Please design the downstream housing of a small solvent filter. A nut clamps a throw-away insert into it.

Datum: the insert's sealing edge, 4.0 mm across, on an annealed 316L boss. The boss is 4.7 mm in diameter with a 45° chamfer. Upstream of the datum:
- 1.4 to 3.4 mm: insert flange, 7.2 mm
- 3.51 mm: flat nut nose, 10.9 mm
- 4.61 to 10.91 mm: full 1/2-20 UNF male thread
- 13.01 mm: nut head, which must never touch

Downstream you have 17 mm, ending in a 10-32 UNF coned port: 40° cone, 1.65 mm pilot, ferrule 3 mm or longer, 1/16 in tube standing 2.3 mm out of it.

The thread pulls up to 2.8 kN at 420 bar. If the nut is forced to 10 N m, the insert may sink 0.2 mm at most. Users hold the housing with a 5/8 in wrench and drop inserts in by hand. It meets water, methanol, acetonitrile and ethanol, and outlives 50 inserts. We need 10,000 a year.

The seat must outlast soft inserts, so the body is strain-hardened 316L, yield 515 MPa or more. It is turned from 5/8 in hexagon bar, whose flats fit the wrench as drawn, then electropolished.

The seat is a 100° cone. The boss's chamfer makes 90°, so only its edge bears. Floor and shoulder lie 0.15 mm beyond the clamped insert and stop it if the nut is forced.

A funnel from 9 to 7.5 mm catches a dropped insert, and a 4.8 mm recess centres its boss. Thread, guide and seat are cut in one holding to run true.

The thread is 4.35 mm long and engages 3.3 turns. It runs out into a 13 mm relief, where 1.44 mm of wall remains under the flats: 2.8 kN over 85 mm² is 33 MPa. The mouth stays 3.76 mm short of the nut's head.

The port is 10.1 mm deep to the tube's stop. A 0.8 mm web behind it keeps the 0.5 mm passage short.

CAD program (FreeCAD, mm):

```python
"""Outlet body.

Z points upstream from the outlet port's face. The insert's sealing edge, the brief's datum, is at z = 11.05.
Sizes named DEPTH are measured from the mouth, at z = 20.3.
"""

import FreeCAD as App
import Part
from FreeCAD import Vector
from math import cos, radians, sin, tan

HEX_FLATS = 15.875
HEX_CORNERS = HEX_FLATS / cos(radians(30))
HEX_FACE_D = 15.7
HEX_CHAMFER_ANGLE = 30
THREAD_D = 12.7
PORT_D = 4.83
PORT_THREAD_L = 5.2
PORT_DRILL_D = 4.1
PORT_DRILL_L = 6.4  # the tap's lead ends here
CONE_D = 2.7  # leaves a ferrule of 3 mm its 3/4 turn of swaging
CONE_ANGLE = 40  # included, within 1 degree, Ra 0.8
PILOT_D = 1.65
CONE_END = PORT_DRILL_L + (CONE_D - PILOT_D) / 2 / tan(radians(CONE_ANGLE / 2))
PORT_L = 10.1  # to the floor that the tube butts on
PASSAGE_D = 0.5
FLANGE_D = 7.2
BOSS_D = 4.7
BOSS_L = 1.4
BOSS_CHAMFER = 0.35
SEAL_D = BOSS_D - 2 * BOSS_CHAMFER  # the edge of the boss's end is the outlet seal
BODY_L = 20.3
MOUTH_CHAMFER = 0.15
WEB_L = 0.8  # behind the tube
STOP_GAP = 0.15  # under boss and flange; they land here if the nut is forced
FLOOR_DEPTH = BODY_L - PORT_L - WEB_L
SEAL_DEPTH = FLOOR_DEPTH - STOP_GAP
SHOULDER_DEPTH = FLOOR_DEPTH - BOSS_L
SEAT_ANGLE = 100  # included, Ra 0.4; wider than the boss's chamfer, so that only its edge bears
SEAT_SLOPE = 1 / tan(radians(SEAT_ANGLE / 2))
FLOOR_D = SEAL_D - 2 * STOP_GAP / SEAT_SLOPE
SPOT_D = 0.8  # at the mouth of the passage
SPOT_ANGLE = 120
SPOT_L = SPOT_D / 2 / tan(radians(SPOT_ANGLE / 2))
RECESS_D = BOSS_D + 0.1
RECESS_DEPTH = SEAL_DEPTH - (RECESS_D - SEAL_D) / 2 * SEAT_SLOPE
LEAD_IN = 0.4  # into the recess
GUIDE_D = FLANGE_D + 0.3
GUIDE_L = 1.2  # reaches past the insert's centre of mass
FUNNEL_D = 9
FUNNEL_L = 0.6
BORE_L = SHOULDER_DEPTH - GUIDE_L - FUNNEL_L
RELIEF_D = 13
RELIEF_L = 1.85
NEST = [(FUNNEL_D, BORE_L), (GUIDE_D, BORE_L + FUNNEL_L), (GUIDE_D, SHOULDER_DEPTH), (RECESS_D + 2 * LEAD_IN, SHOULDER_DEPTH),
        (RECESS_D, SHOULDER_DEPTH + LEAD_IN), (RECESS_D, RECESS_DEPTH), (FLOOR_D, FLOOR_DEPTH)]


def section(*points):
    """Half of a round feature, from (diameter, z) points."""
    corners = [Vector(d / 2, 0, z) for d, z in points]
    return Part.Face(Part.makePolygon(corners + corners[:1]))


def revolve(half):
    """Full turn about the Z axis."""
    return half.revolve(Vector(0, 0, 0), Vector(0, 0, 1), 360)


def bore_section(d, top, depth, lead_in):
    """Flat-bottomed bore with a 45 degree lead-in."""
    return section((0, top), (d + 2 * lead_in, top), (d, top - lead_in), (d, top - depth), (0, top - depth))


def port_section():
    """Thread, room for the tap, ferrule cone and tube pilot, from the face at z = 0."""
    return section((0, 0), (PORT_D, 0), (PORT_D, PORT_THREAD_L), (PORT_DRILL_D, PORT_THREAD_L),
                   (PORT_DRILL_D, PORT_DRILL_L), (CONE_D, PORT_DRILL_L), (PILOT_D, CONE_END),
                   (PILOT_D, PORT_L), (0, PORT_L))


def hexagon(length):
    """Hexagon bar, chamfered at both ends."""
    corners = [Vector(HEX_CORNERS / 2 * cos(radians(a)), HEX_CORNERS / 2 * sin(radians(a)), 0)
               for a in range(0, 360, 60)]
    bar = Part.Face(Part.makePolygon(corners + corners[:1])).extrude(Vector(0, 0, length))
    # The chamfer cones meet at mid-length, well outside the bar
    middle_d = HEX_FACE_D + length / tan(radians(HEX_CHAMFER_ANGLE))
    return bar.common(revolve(section((0, 0), (HEX_FACE_D, 0), (middle_d, length / 2),
                                      (HEX_FACE_D, length), (0, length))))


body = hexagon(BODY_L)
# Female thread and its relief
body = body.cut(revolve(bore_section(THREAD_D, BODY_L, BORE_L, MOUTH_CHAMFER)))
body = body.cut(Part.makeCylinder(RELIEF_D / 2, RELIEF_L, Vector(0, 0, BODY_L - BORE_L))).removeSplitter()
# Nest of the insert: funnel, guide for the flange, recess for the boss and the conical seat
nest = [(0, BORE_L), *NEST, (SPOT_D, FLOOR_DEPTH), (0, FLOOR_DEPTH + SPOT_L)]
body = body.cut(revolve(section(*[(d, BODY_L - depth) for d, depth in nest])))
# Outlet port and passage
body = body.cut(revolve(port_section()))
body = body.cut(Part.makeCylinder(PASSAGE_D / 2, BODY_L))

result = body.removeSplitter()
Part.show(result)
```
